Two rods per machine, 600 a year, turn an eccentric's motion into a table's stroke of 2 mm each way. One end holds a sealed 6005 ball bearing, 47 mm outside and 12 mm wide. The other, 90 mm away, holds a plain bush 18 mm outside and 12 mm long, on a 16 mm pin that is free to slide in it. The force is 350 N, alternating at 23 Hz. A second rod works at the next level, so there are 20 mm of height for each.

Fast reversal favours a light rod, and 350 N is little to carry, so it is milled from 6061-T6, 17 mm thick. That leaves 3 mm to the next rod.

Two round ends of 31 and 16 mm radius, joined by tangents, put 7 to 7.5 mm of wall round both seats. A 20 mm hole lightens the web. The two strips beside it are about 12.5 mm wide. The weakest section lies beside the bush: 350 / (2 × 7 × 15.5) = 1.6 MPa.

As the pin slides in its bush, the big end alone sets the rod's height, and its bearing must be held both ways. A 1.5 mm lip stops the ring on one side and a circlip in a 49.5 mm groove on the other. The bush's seat has the same lip and is otherwise a plain press fit.

Both seats open to the same face, so they are bored in one set-up and come out parallel.

The part in FreeCAD (millimetres):

```python
"""Connecting rod."""

from math import asin, cos, sin

import FreeCAD as App
import Part
from FreeCAD import Vector

LEAD_IN = 0.5
HOUSED = 0.02
ROD_L = 90
BIG_BEARING = (25, 47, 12, 32)
ROD_T, ROD_LIP, ROD_BIG_R, ROD_SMALL_R, ROD_WEB = 17, 1.5, 31, 16, 20
BUSH = (16, 18, 12)
BIG_LIP, BUSH_LIP, CIRCLIP_GROOVE = 42, 17, (49.5, 1.85)  # DIN 472
ROD_SEATS = [(0, BIG_BEARING[1] - HOUSED, BIG_LIP), (ROD_L, BUSH[1], BUSH_LIP)]  # x, seat, lip
ROD_WEB_X = (ROD_L + ROD_BIG_R - ROD_SMALL_R) / 2


def lever(big, small, length):
    """Two round ends, joined by their tangents."""
    lean = asin((big - small) / length)
    a = Vector(big * sin(lean), big * cos(lean), 0)
    b = Vector(length + small * sin(lean), small * cos(lean), 0)
    c, d = Vector(b.x, -b.y, 0), Vector(a.x, -a.y, 0)
    outline = [
        Part.LineSegment(a, b),
        Part.Arc(b, Vector(length + small, 0, 0), c),
        Part.LineSegment(c, d),
        Part.Arc(d, Vector(-big, 0, 0), a),
    ]
    return Part.Face(Part.Wire([curve.toShape() for curve in outline]))


piece = lever(ROD_BIG_R, ROD_SMALL_R, ROD_L).extrude(Vector(0, 0, ROD_T))
for x, bore, lip in ROD_SEATS:
    piece = piece.cut(Part.makeCylinder(lip / 2, ROD_T, Vector(x, 0, 0)))
    piece = piece.cut(Part.makeCylinder(bore / 2, ROD_T - ROD_LIP, Vector(x, 0, ROD_LIP)))
    piece = piece.cut(Part.makeCone(bore / 2, bore / 2 + LEAD_IN, LEAD_IN, Vector(x, 0, ROD_T - LEAD_IN)))
piece = piece.cut(
    Part.makeCylinder(CIRCLIP_GROOVE[0] / 2, CIRCLIP_GROOVE[1], Vector(0, 0, ROD_LIP + BIG_BEARING[2]))
)
piece = piece.cut(Part.makeCylinder(ROD_WEB / 2, ROD_T, Vector(ROD_WEB_X, 0, 0)))

result = piece
Part.show(result)
```
